- Tilting frame for a drone's camera, 90° up and down, which also guards it from knocks above. 30 a year.
- Datum: tilt axis, midway between two uprights whose inner faces are 44 apart.
- Right: a fixed hub, 8 across, reaches 9 inward from the upright.
- Left: a 3 × 7 × 3 ball bearing on a fixed stub, starting 1.2 from the upright.
- Camera: 17 g, back face 7 ahead, 26 wide, from 8 below to 13.5 above. Two M2 threads are 12 apart, 8 above. Its lead leaves the back 11.5 left, 2.5 above.
- Servo: rides behind, front face 4.5 ahead, 20 wide, from 15 below to 5 above. Its 1.5 lug shares the camera's screws. It turns against the hub with up to 0.2 N m.

Camera and servo leave a 2.5 mm gap between them, and that gap becomes the cradle's plate. Two M2 screws through lug, plate and camera hold all three.

Sintered PA12 keeps the moving part light and makes plate, guard and ears in one piece. Only the bearing's seat needs more accuracy, so it is milled to 7.06 for the adhesive.

The guard is a loop 41.6 wide and 40.5 high with bars of 2.2 mm at its top and sides, tied to the plate by two slanted struts. It leaves 6.8 mm free above the camera and clears each upright by 1.2 mm.

The ears are 4 mm thick. The left one has a seat 3 deep and a 1 mm lip behind the bearing. The right one has an 8.8 hole that lets the hub through without touching. Two ribs locate the servo sideways with 0.2 mm of play. A shelf 0.2 mm under the camera shields it from below, and a notch passes its lead.

CAD program (FreeCAD, mm):

```python
"""Cradle. A guard loop round the camera's back plate, with an ear on each side."""

import FreeCAD as App
import Part
from FreeCAD import Vector

SIDES = (1, -1)
CLEAR = {2: 2.4, 3: 3.4, 4: 4.5, 5: 5.5, 6: 6.6, 8: 9}  # clearance holes
TILT_BOSS_R = 5.5
CRADLE_HALF, CRADLE_TOP, CRADLE_BOTTOM, CRADLE_BAR, CRADLE_BACK, CRADLE_FACE = 20.8, 22.5, -18, 2.2, 4.5, 7
CAMERA_W = 26
CAMERA_TOP = 13.5
CAMERA_BOTTOM = -8
CAMERA_SCREW_X, CAMERA_SCREW_Z, CAMERA_LEAD = 6, 8, (-11.5, 2.5)
SERVO_HALF = 10
SERVO_BOTTOM = -15
HUB_D = 8
TILT_BEARING, BEARING_SEAT = (3, 7, 3), 7.06  # 683, bonded in

X, Y = Vector(1, 0, 0), Vector(0, 1, 0)
thick = CRADLE_FACE - CRADLE_BACK


def rounded_plate(half, bottom, top, radius):
    """A plate as thick as the cradle, with its four corners rounded."""
    plate = Part.makeBox(2 * half, thick, top - bottom, Vector(-half, CRADLE_BACK, bottom))
    return plate.makeFillet(radius, [e for e in plate.Edges if e.BoundBox.YLength > thick / 2])


loop = rounded_plate(CRADLE_HALF, CRADLE_BOTTOM, CRADLE_TOP, 7)
loop = loop.cut(rounded_plate(CRADLE_HALF - CRADLE_BAR, CAMERA_BOTTOM, CRADLE_TOP - CRADLE_BAR, 4.8))

added = [Part.makeBox(CAMERA_W, thick, CAMERA_TOP - CAMERA_BOTTOM, Vector(-CAMERA_W / 2, CRADLE_BACK, CAMERA_BOTTOM))]
for i in SIDES:
    x, z = i * (CAMERA_W / 2 + 2), CAMERA_TOP + 2.8
    strut = Part.makeBox(10, thick, 2.6, Vector(x - 5, CRADLE_BACK, z - 1.3))
    added.append(strut.rotated(Vector(x, 0, z), -Y, i * 50))

# shelf under the camera
added.append(Part.makeBox(CAMERA_W + 4, 8, 1.6, Vector(-CAMERA_W / 2 - 2, CRADLE_FACE, CAMERA_BOTTOM - 0.2 - 1.6)))

for i in SIDES:  # ribs beside the servo
    added.append(Part.makeBox(1.6, 5, 6, Vector(i * (SERVO_HALF + 1) - 0.8, CRADLE_BACK - 5, SERVO_BOTTOM)))

ear = TILT_BEARING[2] + 1
for i in SIDES:
    x = CRADLE_HALF - ear if i > 0 else -CRADLE_HALF
    added.append(Part.makeCylinder(TILT_BOSS_R, ear, Vector(x, 0, 0), X))
    added.append(Part.makeBox(ear, CRADLE_FACE, 2 * TILT_BOSS_R - 2, Vector(x, 0, 1 - TILT_BOSS_R)))

cradle = loop.multiFuse(added).removeSplitter()

holes = [
    Part.makeCylinder(HUB_D / 2 + 0.4, 10, Vector(CRADLE_HALF - 5, 0, 0), X),
    Part.makeCylinder(2.8, 6, Vector(-CRADLE_HALF, 0, 0), X),
    Part.makeCylinder(BEARING_SEAT / 2, TILT_BEARING[2] + 1, Vector(-CRADLE_HALF - 1, 0, 0), X),
]
for i in SIDES:
    holes.append(Part.makeCylinder(CLEAR[2] / 2, 4, Vector(i * CAMERA_SCREW_X, CRADLE_FACE, CAMERA_SCREW_Z), -Y))
holes.append(Part.makeBox(6, 6, 3, Vector(-CAMERA_W / 2 - 3, CRADLE_FACE - 3, CAMERA_LEAD[1] - 1.5)))
for hole in holes:
    cradle = cradle.cut(hole)

result = cradle.removeSplitter()
Part.show(result)
```
